An air cylinder's end covers are screwed to its barrel at the same four corners where the customer's M5 mounting screws must go in. One piece has to do both jobs. Measure from the face under its head.

- Cover: 7 mm thick under the head, hole 8.4; the head sits in a counterbore 11 wide and 5 deep and must not stand out.
- Barrel: M8 x 1 thread from 7 mm down, 12 mm deep.
- At some corners a moving rod comes up to 15.8 mm below the datum; stay clear of it.
- The customer's M5 screw enters from the head side, on the axis.
- Load: up to 1 kN along the axis, in shocks, at the corners where only two share it.
- Driven from the head side, to 5 N m.
- Indoors, -10 to 60 °C.
- 60,000 a year.

At 60,000 a year this is a headed part. 23MnB4 is cold headed with its socket, thread rolled, drilled and tapped M5 right through, then hardened to class 8.8 and zinc plated.

A hexagon outside the head would need room for a spanner, and the counterbore has none. So the drive is a twelve-point socket, 7 across flats and 2.3 deep, and the M5 screw passes through it. A 10.5 mm head leaves 1.2 mm of wall at the points, and at 4.7 high it sits 0.3 below the face.

The shank is 15 long: 8 mm lie in the barrel, and 0.8 stays free before the moving rod. The weakest section is the M8 root less the M5 thread: π/4 × (6.77² - 5²) = 16 mm². Tightening to 5 N m gives about 3.1 kN, or 190 MPa, and that clamp stays well above the 1 kN shocks. A neck of 7.35 under the head clears the thread's run-out.

CAD program (build123d, mm):

```python
"""Collar screw. Holds a cover to the barrel and carries the mounting thread; the origin is under the head."""

from build123d import *

MOUNT_M = 5  # ISO 21287 mounting thread
LEAD = 0.3  # radius of the head's top edge
COLLAR_M, COLLAR_L = 8, 15
COLLAR_HEAD_D = 10.5
COLLAR_HEAD_H = 4.7
COLLAR_NECK_D, COLLAR_NECK_L = 7.35, 1.5
COLLAR_TIP = 0.6
STAR_AF, STAR_DEPTH = 7, 2.3  # twelve-point socket
STAR_MOUTH_D = 8.4
STAR_CONE_DEPTH = 0.6


def section(points):
    """A half section (radius, height) to revolve about Z."""
    with BuildSketch(Plane.XZ, mode=Mode.PRIVATE) as sketch:
        with BuildLine():
            Polyline(*points, close=True)
        make_face()
    return sketch.sketch


def rims(part, z, *diameters):
    """The round edges of these diameters at height z."""
    level = part.edges().filter_by(GeomType.CIRCLE).filter_by_position(Axis.Z, z - 0.001, z + 0.001)
    return [edge for edge in level if any(abs(2 * edge.radius - d) < 0.001 for d in diameters)]


def star():
    """The twelve-point socket: two hexagons."""
    with BuildSketch(mode=Mode.PRIVATE) as sketch:
        for turn in (0, 30):
            RegularPolygon(STAR_AF / 2, 6, major_radius=False, rotation=turn)
    return sketch.sketch


def collar_hollow():
    """The socket's countersunk mouth and its conical floor, down to the mounting thread."""
    floor = COLLAR_HEAD_H - STAR_DEPTH
    return [(STAR_MOUTH_D / 2, COLLAR_HEAD_H), (STAR_AF / 2, COLLAR_HEAD_H - (STAR_MOUTH_D - STAR_AF) / 4), (STAR_AF / 2, floor), (MOUNT_M / 2, floor - STAR_CONE_DEPTH)]


shank = [(COLLAR_M / 2, -COLLAR_L), (COLLAR_M / 2, -COLLAR_NECK_L), (COLLAR_NECK_D / 2, -COLLAR_NECK_L), (COLLAR_NECK_D / 2, 0)]
with BuildPart() as screw:
    revolve(section([(MOUNT_M / 2, -COLLAR_L), *shank, (COLLAR_HEAD_D / 2, 0), (COLLAR_HEAD_D / 2, COLLAR_HEAD_H), *collar_hollow()]), Axis.Z)
    chamfer(rims(screw, -COLLAR_L, COLLAR_M), COLLAR_TIP)
    fillet(rims(screw, COLLAR_HEAD_H, COLLAR_HEAD_D), LEAD)
    extrude(Plane.XY.offset(COLLAR_HEAD_H) * star(), -STAR_DEPTH, mode=Mode.SUBTRACT)

result = screw.part
```
